Each of a robot's two wrist belts is tightened by sliding its motor plate with an M4 screw, 45 mm long. This part holds that screw and takes its push. It stands on a flat aluminium face with two M4 threads, 9 and 19 mm from the plate's upright tab and in line with the screw. The screw's axis runs 11.5 mm above the face, over the heads of whatever is fixed there, and needs a lock nut at the outer end. The belt's peak pull is 67 N; with pretension, allow 150 N along the screw. The place is dry, under a cover. 800 a year are needed.

A small angle of 3 mm DC01 does the job: laser cut, folded once, tapped and zinc plated. Machining it from solid would waste time at 800 a year.

The foot is 25 × 14 mm and lies between the motor plate and the upright. The screw's push tips the bracket away from the motor, about its bent edge. Both foot screws are behind that edge, so they hold it down with a lever of 9 and 19 mm.

At 11.5 mm up, the tension screw's underside is 9.5 mm above the face. The foot and its M4 heads reach 7 mm, so it clears them. The upright is 18 mm high and tapped M4 through its 3 mm, which gives four turns.

Bending at the foot is 150 × 10 = 1,500 N mm on 14 × 3² / 6 = 21 mm³, or 71 MPa. That is about half the yield of soft sheet.

The model, in CadQuery:

```python
"""Tension bracket. It stands on z = 0, and its bend starts at x = 0; the motor plate's tab is at x = -28."""

import cadquery as cq

CLEARANCE = {3: 3.4, 4: 4.5, 5: 5.5, 6: 6.6, 8: 9, 10: 11, 12: 13.5}

PUSH_H = 11.5
PUSH_TAB = 18
BRACKET_T, BRACKET_HOLES = 3, (-19, -9)
BRACKET_L, BRACKET_W = 25, 14
BRACKET_THREAD = 4

# the flange folds up at a radius of one thickness
bracket = (
    cq.Workplane("XZ")
    .moveTo(-BRACKET_L, 0)
    .lineTo(0, 0)
    .tangentArcPoint((2 * BRACKET_T, 2 * BRACKET_T), relative=False)
    .lineTo(2 * BRACKET_T, PUSH_TAB)
    .lineTo(BRACKET_T, PUSH_TAB)
    .lineTo(BRACKET_T, 2 * BRACKET_T)
    .tangentArcPoint((0, BRACKET_T), relative=False)
    .lineTo(-BRACKET_L, BRACKET_T)
    .close()
    .extrude(BRACKET_W / 2, both=True)
)

screw_holes = (
    cq.Workplane("XY")
    .pushPoints([(x, 0) for x in BRACKET_HOLES])
    .circle(CLEARANCE[4] / 2)
    .extrude(BRACKET_T)
)

# tapped through the flange
push_hole = (
    cq.Workplane("YZ", origin=(0, 0, PUSH_H))
    .circle(BRACKET_THREAD / 2)
    .extrude(2 * BRACKET_T)
)

result = bracket.cut(screw_holes).cut(push_hole)
```
